Maintenance staff test a circuit breaker's trip by pressing this button from the front. It must insulate them from the live mechanism behind, return by itself and stay captive.

All depths are from the breaker's front face, along the button's axis:
- 0 to 2 mm: a hole 6.2 mm across in the face cover.
- 3.3 to 8.5 mm: a guide bore, 7.0 mm at its narrowest, ending in a shoulder.
- 8.5 to 18 mm: a bore of at least 5.4 mm. On its floor stands a return spring, 5 mm outside, 4 mm inside, 17 mm long when free, 0.76 N/mm.
- 18 to 23 mm: a hole of at least 3.25 mm, which opens at 23 mm on a flat face.
- 29.4 mm: the arm of the latched trip bar. It must be pushed at least 1.3 mm, and must not be touched at rest.

The face cover comes off in service, and the button must then stay in place. Indoors, up to 40 °C; 200,000 a year; moulds without slides.

It is a stepped plunger, injection moulded in flame-retardant PC, so no metal leads from the mechanism to the hand. The mould parts along the axis, which frees collar and groove without slides.

The 5.6 mm head passes the face cover's hole and stands 0.2 mm proud. Below it a 6.8 mm collar runs in the guide bore and takes the spring. At rest the collar's underside is 5 mm deep, so the spring is squeezed to 13 mm: 4 x 0.76 = 3 N. The collar meets the shoulder after 3.5 mm, at 5.7 N.

The 3 mm stem passes through the spring and ends 28.4 mm deep, 1 mm short of the trip bar. That leaves 2.5 mm of push where 1.3 mm is needed.

A groove 2.3 mm across and 0.65 mm wide takes an E-clip behind the flat face at 23 mm. It keeps the button in when the face cover is off. The gate sits on a flat cut 0.5 mm into the collar, so its stub cannot rub in the guide.

CAD program (CadQuery, mm):

```python
"""Trip button. Lies along y, with its origin under the collar; the stem ends 1 short of the latched trip bar"""

import cadquery as cq

FACE = 79
PLAY = 0.2
BUTTON_D = 5.6
BUTTON_H = 4
STEM_D = 3
COLLAR_D = 6.8
COLLAR_T = 1.2
CLIP_SEAT = 56
STEM_END = 50.6
CLIP_GROOVE = 2.3
CLIP_T = 0.6
GATE_X = COLLAR_D / 2 - 0.5  # a flat on the button's collar keeps the gate's vestige off its guide
COLLAR_Z = FACE + PLAY - BUTTON_H - COLLAR_T

clip = CLIP_SEAT - CLIP_T - COLLAR_Z
button = (
    cq.Workplane("XY")
    .polyline([
        (0, STEM_END - COLLAR_Z),
        (STEM_D / 2, STEM_END - COLLAR_Z),
        (STEM_D / 2, clip),
        (CLIP_GROOVE / 2, clip),
        (CLIP_GROOVE / 2, clip + CLIP_T + 0.05),
        (STEM_D / 2, clip + CLIP_T + 0.05),
        (STEM_D / 2, 0),
        (COLLAR_D / 2, 0),
        (COLLAR_D / 2, COLLAR_T),
        (BUTTON_D / 2, COLLAR_T),
        (BUTTON_D / 2, COLLAR_T + BUTTON_H),
        (0, COLLAR_T + BUTTON_H),
    ])
    .close()
    .revolve(360, (0, 0), (0, 1))
    .faces(">Y").edges().fillet(0.5)
    .faces("<Y").edges().fillet(1)
)
flat = cq.Workplane("YZ", origin=(GATE_X, 0, 0)).rect(4 * COLLAR_T, 2 * COLLAR_D).extrude(COLLAR_D)

result = button.cut(flat)
```
